Three such buckets hang side by side in a sorting bin; 180,000 are made a year. Each holds at least 7.5 litres of wet waste, 90 N in all, and is washed. Positions are from the bucket's middle and the ledge it hangs on.

- Opening in the ledge: 139.5 mm wide for the middle bucket, 141.5 mm for the outer two, 216.5 mm deep. Its edge on the side to which the handle folds lies 70.65 mm from the middle; its corners have a radius of 30 mm on that side and 5 mm on the other. The next bucket is 148 mm away.
- Room: 14 mm above the ledge, 353 mm below it. Above the ledge, walls stand 116 mm from the middle front and rear, and 73 mm from it on the outer buckets' outer sides. Below the ledge, stay within 111 mm of the middle behind for the first 100 mm, and within 106 mm further down.
- Handle: a bow of 3 mm wire, 223 mm between its legs' centres, 112 mm high from its pivots. Its ends turn 13.5 mm inward and carry heads 4.2 mm across. It must fold down level round the bucket's top, be easy to grasp there, and stay hooked when pulled 30° aslant.

A one-piece polypropylene moulding can't leak below its handle holes. Walls of 1.8 mm and a draft of 1° let it leave a deep mould. The body is 136 x 206 mm and 360 mm deep, and holds about 8.5 litres.

It hangs by a flange of 145 x 224 mm, which laps the ledge by 3.75 mm front and rear. Ribs and ramped tabs centre it in the opening.

Above the flange stands a 9.5 mm collar with a keyhole at each end. The handle's head enters through a 4.5 mm arch. The wire then clicks up through a 2.7 mm neck into a 3.3 mm eye, which the head can't pass, so a slanting pull doesn't free it.

The keyholes lie 41 mm off the middle. The 112 mm bow then folds down just outside the collar, onto two posts on the flange. A notch in the collar lets fingers under it. The price is a bucket that hangs aslant when lifted.

The model, in FreeCAD:

```python
"""Bucket. Heights run from the top of the collar, so the ledge lies at z = -12; the handle folds toward -x."""

from math import radians, tan

import FreeCAD as App
import Part
from FreeCAD import Vector

WIDTH = 460
WALL = 2.5
ROOT = 0.7
DRAFT = 1
RIB_DRAFT = 0.5
PLAY = 0.2  # in loose fits
BUCKET_W, BUCKET_D, BUCKET_ROUND, BUCKET_TIGHT, COLLAR = 136, 206, 25, 5, 9.5
BUCKET_H, BUCKET_WALL, BUCKET_HEEL = 360, 1.8, 4
FLANGE_W, FLANGE_D, FLANGE_ROUND, FLANGE_TIGHT = 145, 224, 30, 3
GRIP_W, GRIP_TOP_W, POST_OUT, TAB_D, TAB_Y, TAB_OUT = 70, 88, 3.5, 15, 69, 1.8
GUIDE_X, GUIDE_OUT, GUIDE_T, GUIDE_L = 28, 4.5, 3, 100
EYE_X, EYE_Z, EYE_W, EYE_OUT, EYE_HOLE, EYE_POCKET = 41, -4.5, 12, 3.5, 3.3, 7
EYE_ENTRY = 4.5  # under each eye, for the head of the handle's hook
HANDLE_D = 3


def block(w, d, z0, z1, lean=DRAFT, x=0, y=0):
    """w by d at z0; it narrows toward z1."""
    h = abs(z1 - z0)
    inset = h * tan(radians(lean))
    part = Part.makeWedge(
        -w / 2, 0, -d / 2, inset - d / 2, inset - w / 2,
        w / 2, h, d / 2, d / 2 - inset, w / 2 - inset,
    )
    # a wedge narrows along y
    part.rotate(Vector(0, 0, 0), Vector(1, 0, 0), 90 if z1 > z0 else -90)
    part.translate(Vector(x, y, z0))
    return part


def tub(w, d, round_r, tight_r, z0, z1, lean=DRAFT, heel=0):
    """A block with a bucket's outline: round corners toward -x, tight ones toward +x."""
    part = block(w, d, z0, z1, lean)
    for side_x, radius in ((-1, round_r), (1, tight_r)):
        corners = [e for e in part.Edges if e.BoundBox.ZLength > 1 and side_x * e.CenterOfMass.x > 0]
        part = part.makeFillet(radius, corners)
    if heel:
        bottom = min(part.Faces, key=lambda f: f.CenterOfMass.z)
        part = part.makeFillet(heel, bottom.Edges)
    return part


def prism(points, along):
    """A closed polygon, extruded."""
    return Part.Face(Part.makePolygon(points + points[:1])).extrude(along)


def rib(points, thick, root):
    """A drafted rib on the YZ plane, so thick at the height of its root."""
    tip = max((z for _, z in points), key=lambda z: abs(z - root))
    plate = prism([Vector(-thick, y, z) for y, z in points], Vector(2 * thick, 0, 0))
    return plate.common(block(thick, 2 * WIDTH, root, tip, RIB_DRAFT))


def keyhole(length):
    """A hook's head goes in through the arch that stands on the flange; the wire then clicks up into the eye, which the head can't pass."""
    r = EYE_ENTRY / 2
    y = length / 2
    a = Vector(EYE_X - r, y, -COLLAR)
    b = Vector(EYE_X - r, y, r - COLLAR)
    top = Vector(EYE_X, y, 2 * r - COLLAR)
    c = Vector(EYE_X + r, y, r - COLLAR)
    d = Vector(EYE_X + r, y, -COLLAR)
    outline = Part.Wire([
        Part.LineSegment(a, b).toShape(),
        Part.Arc(b, top, c).toShape(),
        Part.LineSegment(c, d).toShape(),
        Part.LineSegment(d, a).toShape(),
    ])
    arch = Part.Face(outline).extrude(Vector(0, -length, 0))
    eye = Part.makeCylinder(EYE_HOLE / 2, length, Vector(EYE_X, y, EYE_Z), Vector(0, -1, 0))
    return arch.fuse(eye)


under, rest, side = -COLLAR - WALL, EYE_Z - HANDLE_D / 2, BUCKET_D / 2
walls, guide_in = 2 * (BUCKET_WALL + under * tan(radians(DRAFT))), GUIDE_L * tan(radians(DRAFT))
notch = [(GRIP_W / 2, -COLLAR), (GRIP_W / 2 + PLAY, rest), (GRIP_W / 2 + BUCKET_WALL, rest), (GRIP_TOP_W / 2, 0)]

# half-round tabs centre it in the rim; their faces slope, so that they slide off the ledge
tab_x = -BUCKET_W / 2 - TAB_OUT
slope = prism(
    [
        Vector(tab_x, -BUCKET_D / 2, under),
        Vector(tab_x + 2 * TAB_OUT, -BUCKET_D / 2, under),
        Vector(tab_x + 2 * TAB_OUT, -BUCKET_D / 2, under - TAB_D),
    ],
    Vector(0, BUCKET_D, 0),
)
tabs = [
    slope.common(
        Part.makeCylinder(
            TAB_D / 2, 2 * TAB_OUT, Vector(1 - BUCKET_W / 2 - 2 * TAB_OUT, y, under), Vector(1, 0, 0)
        )
    )
    for y in (-TAB_Y, TAB_Y)
]

bucket = tub(BUCKET_W, BUCKET_D, BUCKET_ROUND, BUCKET_TIGHT, under, -BUCKET_H, heel=BUCKET_HEEL)
bucket = bucket.fuse(tub(FLANGE_W, FLANGE_D, FLANGE_ROUND, FLANGE_TIGHT, under, -COLLAR, 0))
root_box = App.BoundBox(
    -BUCKET_W / 2 - 1, -BUCKET_D / 2 - 1, under - 0.1,
    BUCKET_W / 2 + 1, BUCKET_D / 2 + 1, under + 0.1,
)
bucket = bucket.makeFillet(ROOT, [e for e in bucket.Edges if root_box.isInside(e.BoundBox)])
bucket = bucket.fuse(tub(BUCKET_W, BUCKET_D, BUCKET_ROUND, BUCKET_TIGHT, -COLLAR, 0))
bucket = bucket.fuse(block(EYE_W, BUCKET_D + 2 * EYE_OUT, -COLLAR, 0, x=EYE_X))

# guide ribs
guide = rib(
    [
        (side - 1, under),
        (side + GUIDE_OUT, under),
        (side + GUIDE_OUT - guide_in, under - GUIDE_L + GUIDE_OUT),
        (side - 1 - guide_in, under - GUIDE_L),
    ],
    GUIDE_T,
    under,
)
for x in (-GUIDE_X, GUIDE_X):
    for turn in (0, 180):
        bucket = bucket.fuse(guide.rotated(Vector(0, 0, 0), Vector(0, 0, 1), turn).translated(Vector(x, 0, 0)))

for tab in tabs:
    bucket = bucket.fuse(tab)

# the folded handle lies on these posts
for y in (-(GRIP_W + BUCKET_WALL) / 2, (GRIP_W + BUCKET_WALL) / 2):
    bucket = bucket.fuse(
        block(POST_OUT + 1, BUCKET_WALL, -COLLAR, rest, x=-(BUCKET_W + POST_OUT - 1) / 2, y=y)
    )

bucket = bucket.cut(
    tub(BUCKET_W - walls, BUCKET_D - walls, BUCKET_ROUND - BUCKET_WALL, BUCKET_TIGHT - BUCKET_WALL, 0, BUCKET_WALL - BUCKET_H,
        heel=BUCKET_HEEL - BUCKET_WALL)
)

# finger notch
bucket = bucket.cut(
    prism([Vector(0, y, z) for y, z in notch + [(-y, z) for y, z in notch[::-1]]], Vector(-FLANGE_W, 0, 0))
)

bucket = bucket.cut(block(EYE_POCKET, BUCKET_D + 2 * (EYE_OUT - WALL), 0, -COLLAR, x=EYE_X))
bucket = bucket.cut(keyhole(FLANGE_D))

result = bucket.removeSplitter()
Part.show(result)
```
